The head of our 20-ton press is a pair of channels standing back to back, 82.4 mm apart. We need a piece that ties their webs together at the top, in the middle of the head, and carries a small upright peg with an M8 shank 11 mm long.

Measure from the head's centre and from the channels' top faces. A 20 mm thick rib crosses the gap at the centre, and its upper edge is 10 below the tops. Nothing but the peg may stand above the tops. The return springs come up through the same gap; their coils begin 174 either side of the centre. At full load the head bows upward and stretches its top edge at up to about 206 MPa. 1,500 a year, for damp garages.

The piece has to stretch with the channels, so it is welded to both webs and made of the same sort of steel, S355. Laser cutting suits a flat rectangle with one hole, and it is powder-coated with the head.

It is 82.4 wide to fill the gap and 10 thick, so it lies on the rib and ends flush with the channels. At 190 long it reaches 95 either side of the centre and leaves 79 mm to each spring.

The peg's M8 hole is drilled and tapped right through, 55 from the centre. On the centre line the 11 mm shank would run into the rib. Ten millimetres of plate gives the thread at least its own diameter, even with a short relief under the peg's shoulder, so no nut is needed underneath. The corners have a radius of 2.

CAD program (OpenSCAD, mm):

```openscad
// Top plate. Z counts up from its underside, which lies 10 below the channels' top faces; X and Y count from the head's centre.

$fn = 96;

POST_W = 80;
SHIM = [80, 36, 1];  // a post is rolled to +-2, so it takes none to four of these in the welded head
HEAD_GAP = POST_W + 2 * SHIM[2] + 0.4;
HEAD_PLATE = [190, 180, 15];
TOP_PLATE = [HEAD_PLATE[0], HEAD_GAP, 10];
STUD_X = 55;
STUD_THREAD = 8;
size = TOP_PLATE;
corner = 2;
holes = [[STUD_X, 0]];
d = STUD_THREAD;
eps = 0.01;

difference() {
    linear_extrude(size[2])
        offset(r = corner)
            square([size[0] - 2 * corner, size[1] - 2 * corner], center = true);

    for (p = holes)
        translate([p[0], p[1], -eps])
            cylinder(d = d, h = size[2] + 2 * eps);
}
```
